Between a finger's upper link and its cuff, a measuring exoskeleton needs a passive connecting link. Four fingers use the same one, so we need 400 a year.

Its two pivots are parallel, with centres 44.6 mm apart. Each turns on a greased steel bush of 3.47 mm. Between the lug that it lies on and the bush's head there is 5.3 mm, of which a spring washer takes 0.5 mm. At the first pivot the upper link's side lies 1 mm behind the lug's face, and the two links must pass each other.

In a fist the finger's middle joint rises toward the line between the pivots. Keep 8 mm clear on the outer side of that line, from 24 to 30 mm from the first pivot.

When a finger is bent back by accident, 20 N runs along the line between the pivots. Play at the bushes shows up as error in the readings. The device is used indoors, next to the hand.

A straight link would lie on the knuckle, so this one arches over it. It has legs of 32 and 21 mm with a 67° bend, which puts the knee 13.9 mm off the line between the pivots.

That distance is also the lever of the push: 20 × 13.9 = 278 N mm. On a section 5 mm wide and 3.6 mm thick, with 0.5 mm chamfers on its four edges, this gives 20 MPa. The inside of the knee has a 3 mm radius, because a sharp corner there would raise the stress where it is already highest.

I use PA12, printed flat in powder so that both legs lie along the layers. It yields at about 48 MPa and bends rather than snaps.

The eyes are 6 mm across and 4.8 mm long, which fills the space that the washer leaves. They stand 1.2 mm proud of the bar on the lug's side, so the bar passes 2.2 mm clear of the upper link. Both bores are reamed to 3.5 mm, for 0.03 mm of play.

CAD program (CadQuery, mm):

```python
"""Bent bar. The first pivot's axis is z; the lug's face is at z = -6.7, and the bar lies below it."""

import math
import cadquery as cq

LINK_T = 3.6
LEAD_IN = 0.3
BAR_W = 5
BAR_EDGE = 0.5
KNEE_R = 3
FINGER_BENT = (32, 21, 67)
BARREL_D = 6
LUG_BOTTOM = -6.7
EYE_L = 4.8
BENT_BOTTOM = LUG_BOTTOM - EYE_L
BUSH_BORE = 3.5


def level(z):
    return cq.Workplane("XY", origin=(0, 0, z))


def polar(radius, angle):
    return cq.Vector(radius * math.cos(math.radians(angle)), radius * math.sin(math.radians(angle)))


def bent_end(sizes):
    first, second, knee = sizes
    return cq.Vector(first, 0) + polar(second, -knee)


sizes = FINGER_BENT

knee, end, across = cq.Vector(sizes[0], 0), bent_end(sizes), polar(BAR_W / 2, 90 - sizes[2])
mitre = cq.Vector(math.tan(math.radians(sizes[2] / 2)), 1) * (BAR_W / 2)
inner = knee - mitre
pivots = [(0, 0), (end.x, end.y)]

bar = (
    level(BENT_BOTTOM)
    .polyline([(0, -BAR_W / 2), inner, end - across, end + across, knee + mitre, (0, BAR_W / 2)])
    .close()
    .extrude(LINK_T)
    .edges("|Z")
    .edges(cq.selectors.NearestToPointSelector((inner.x, inner.y, BENT_BOTTOM + LINK_T / 2)))
    .fillet(KNEE_R)
    .faces("|Z")
    .edges()
    .chamfer(BAR_EDGE)
)
barrels = level(BENT_BOTTOM).pushPoints(pivots).circle(BARREL_D / 2).extrude(EYE_L)
bores = level(BENT_BOTTOM).pushPoints(pivots).circle(BUSH_BORE / 2).extrude(EYE_L)

# The lead-ins are at the lower mouths of the bores
result = (
    bar.union(barrels)
    .cut(bores)
    .faces("<Z")
    .edges(cq.selectors.RadiusNthSelector(0))
    .chamfer(LEAD_IN)
)
```
